The main shell of a battery for a small indoor robot car, 30 a year, is measured from the centre of the closed battery, x left, y rear, z up. From the left it takes three cells lying along x, 18.4 mm in diameter and 65.9 mm long with strips, at y = -36.7, -18.1 and 0.5, a 5 mm foam strip squeezed by a third before them, and a 1.6 mm board over x -22.5 to 33, y 11 to 47.5, top z -3, whose 2 mm switch lever leaves the rear at x 22 ± 2, z -0.5. A 16 mm lens and reflector, 7.5 mm deep, face right at y 40, and the board's 5 mm lamp reaches into them from behind; a 1.8 mm cover closes x 33.2, held by two 2.2 x 6.5 mm tapping screws at y, z (-47.3, -7.5) and (47.3, 7.5); deck holes of 2.3 mm lie at (-24, -30) and (24, 16), z -11.85, and a controller's 3.2 mm holes at (28.3, 5.3) and (-20, 6.5), z 13.25.

Cells and board enter from the left, so I leave that end open and close the right one except for the torch's seat. Sintered PA12 makes shell, rails and pegs in one piece, and the mouth lets the loose powder out.

Walls of 1.8 mm leave a bay 66.4 mm long and 18.9 mm high, 0.5 mm more than the cells each way. The front wall's inner face at y = -49.2 leaves 3.3 mm for the foam, which presses the rear cell against the board's front rail. Both rails have 0.25 mm play.

The lever sticks out while the board slides in, so its slot runs to the mouth. Two 4.8 mm bosses take the cover's screws. The torch seat is 16.3 mm wide and sinks the lens 0.5 mm.

Below, four feet set a 0.6 mm glue gap and two carry 1.9 mm pegs. Above, 2.7 mm pegs locate the controller, and a 4 mm deep rib stiffens the top. The top front edge is bevelled and the bottom rear one rounded.

The part in CadQuery (millimetres):

```python
"""Bank sleeve."""

import cadquery as cq

PITCH = 2.54  # grid of the controller's holes
PCB_T = 1.6
LEAD_IN = 0.3  # chamfer on the pegs' ends
PLAY = 0.25  # between a printed face and what slides past it
TAPPING_L = 6.5
TAPPING_PILOT = 1.7
BANK_L, BANK_W, BANK_H, BANK_WALL, BANK_EDGE = 102, 70, 22.5, 1.8, 1.5
BEVEL_L, BEVEL_H, BEVEL_BLEND, PANEL_BLEND = 10, 7, 8, 1  # the top front corner: blended along the sleeve, crisp on the side panels
BANK_ROUND, BANK_CORNER = 11, 3.5  # the bottom rear corner, and the other two
BANK_Y, BANK_GLUE = 30.5, 0.6
BANK_SIDE, BANK_FLOOR = BANK_W / 2 - BANK_WALL, BANK_H / 2 - BANK_WALL
BANK_FEET, BANK_FOOT, BANK_PEG, BANK_PEG_L = [(-24, -30), (24, 16), (24, -30), (-24, 16)], 4, 1.9, 1.4  # as high as the glue; the first two have pegs
RIB_T = 1.2
BOSS_D = 4.8
CAP_SCREWS = [(-47.3, -7.5), (47.3, 7.5)]
TORCH_Y, TORCH_D, TORCH_PLAY, LENS_SINK, LENS_T = 40, 16, 0.3, 0.5, 1
REFLECTOR_L = 6.5
REFLECTOR_THROAT = 5.5
POWER_X, POWER_Y, POWER_TOP, RAIL_LAP = (-22.5, 33), (11, 47.5), -3, 1  # the board runs in two rails
SWITCH_AT, SWITCH_H, SWITCH_LEVER, SWITCH_TRAVEL = (22, 45.2), 5, 2, 2  # car, off, torch
UNO_HOLES = [(6 * PITCH, 20 * PITCH), (26 * PITCH, 3 * PITCH), (5.5 * PITCH, PITCH), (26 * PITCH, 14 * PITCH)]
STACK_X, STACK_Y = -22.5, 51  # the controller's rear right corner; its y, like BANK_Y, is from the car's middle
PAD_T = 2
UNO_PEG = 2.7


def moved(points, at, turn=0):
    place = cq.Location((*at, 0), (0, 0, 1), turn)
    return [(place * cq.Location((x, y, 0))).toTuple()[0][:2] for x, y in points]


def peg(d, length):
    """A locating peg with its lead-in, on z = 0."""
    points = [(0, 0), (d / 2, 0), (d / 2, length - LEAD_IN), (d / 2 - LEAD_IN, length), (0, length)]
    return cq.Workplane("XZ").polyline(points).close().revolve(360, (0, 0, 0), (0, 1, 0))


def block(xs, ys, zs):
    """A rib, rail or opening between these bounds."""
    size = [abs(b - a) for a, b in (xs, ys, zs)]
    return cq.Workplane("XY").box(*size).translate(tuple(sum(span) / 2 for span in (xs, ys, zs)))


def about(middle, width):
    return middle - width / 2, middle + width / 2


def bank_profile(inset, x, blend=BEVEL_BLEND):
    """The sleeve's section at x, smaller by inset all round."""
    y, z = BANK_L / 2, BANK_H / 2
    corners = {(-y, -z): BANK_CORNER, (y, -z): BANK_ROUND, (y, z): BANK_CORNER, (BEVEL_L - y, z): blend, (-y, z - BEVEL_H): blend}
    outline = cq.Workplane("YZ", origin=(x, 0, 0)).polyline(list(corners)).close()
    if inset:
        outline = outline.offset2D(-inset, "intersection")
    face = cq.Face.makeFromWires(outline.val())
    for corner, radius in corners.items():
        point = cq.Vector(x, *corner)
        nearest = min(face.Vertices(), key=lambda v: (v.Center() - point).Length)
        face = face.fillet2D(radius - inset, [nearest])
    return cq.Workplane("YZ", origin=(x, 0, 0)).add(face.outerWire()).toPending()


def bank_body():
    """The case up to the end cap as a solid: a chamfer leads from the sleeve to the flat side panel."""
    shoulder = BANK_W / 2 - BANK_EDGE
    panel = cq.Solid.makeLoft(
        [
            bank_profile(0, -shoulder).val(),
            bank_profile(BANK_EDGE, -BANK_W / 2, PANEL_BLEND + BANK_EDGE).val(),
        ],
        True,
    )
    return bank_profile(0, -shoulder).extrude(shoulder + BANK_SIDE).union(cq.Workplane(obj=panel))


TORCH_PLANE = cq.Plane((-BANK_W / 2, TORCH_Y, 0), (0, 1, 0), (1, 0, 0))  # z points into the case
MOUTH_PLANE = cq.Plane((BANK_SIDE, 0, 0), (0, 1, 0), (1, 0, 0))  # where the end cap meets the sleeve
POWER_UNDER, SWITCH_Z = POWER_TOP - PCB_T, POWER_TOP + SWITCH_H / 2
RAIL_FRONT, RAIL_REAR = POWER_Y[0] + RAIL_LAP, POWER_Y[1] - RAIL_LAP
SLOT_X, SLOT_H = about(SWITCH_AT[0], SWITCH_LEVER + 2 * SWITCH_TRAVEL + 0.8), SWITCH_LEVER + 0.8  # for the switch's lever

seat, through = LENS_SINK + LENS_T + REFLECTOR_L, (-BANK_SIDE, BANK_SIDE)
stop, lip, rib = POWER_X[0] - PLAY, POWER_TOP + PLAY + 1, (RAIL_FRONT - RAIL_LAP - PLAY - RIB_T, RAIL_FRONT)
fittings = (
    block((stop - RIB_T, BANK_SIDE), rib, (-BANK_H, lip))
    .union(block((stop - RIB_T, BANK_SIDE), (RAIL_REAR, BANK_L), (-BANK_H, POWER_UNDER)))
    .union(block((stop - RIB_T, SLOT_X[0] - 4), (RAIL_REAR, BANK_L), (POWER_UNDER, lip)))
    .cut(block((stop, BANK_W), (POWER_Y[0] - PLAY, POWER_Y[1] + PLAY), (POWER_UNDER, POWER_TOP + PLAY)))
    .union(block(through, (RAIL_FRONT - RIB_T, RAIL_FRONT), (BANK_FLOOR - 4, BANK_H)))  # stiffens the top under the controller
    .union(cq.Workplane(MOUTH_PLANE).pushPoints(CAP_SCREWS).circle(BOSS_D / 2).extrude(-2 * BANK_SIDE))
    .union(cq.Workplane(TORCH_PLANE).circle(TORCH_D / 2 + 1.7).extrude(seat + RIB_T))
    .intersect(bank_profile(BANK_WALL / 2, 0).extrude(BANK_SIDE, both=True))
)

sleeve = (
    bank_body()
    .cut(bank_profile(BANK_WALL, 0).extrude(BANK_SIDE, both=True))
    .union(fittings)
    .cut(cq.Workplane(TORCH_PLANE).circle((TORCH_D + TORCH_PLAY) / 2).extrude(seat))
    .cut(cq.Workplane(TORCH_PLANE).circle(REFLECTOR_THROAT / 2 + 1).extrude(seat + RIB_T))
    .cut(cq.Workplane(MOUTH_PLANE).pushPoints(CAP_SCREWS).circle(TAPPING_PILOT / 2).extrude(-TAPPING_L))
    .cut(block((SLOT_X[0], BANK_W), (RAIL_REAR, BANK_L), about(SWITCH_Z, SLOT_H)))
    .union(cq.Workplane("XY", origin=(0, 0, -BANK_H / 2)).pushPoints(BANK_FEET).circle(BANK_FOOT / 2).extrude(-BANK_GLUE))
)
for x, y in BANK_FEET[:2]:
    foot_peg = peg(BANK_PEG, BANK_GLUE + BANK_PEG_L).rotate((0, 0, 0), (1, 0, 0), 180)
    sleeve = sleeve.union(foot_peg.translate((x, y, -BANK_H / 2)))
for x, y in moved(UNO_HOLES[::2], (STACK_X, STACK_Y - BANK_Y), -90):
    sleeve = sleeve.union(peg(UNO_PEG, PAD_T + PCB_T + LEAD_IN).translate((x, y, BANK_H / 2)))

result = sleeve
```
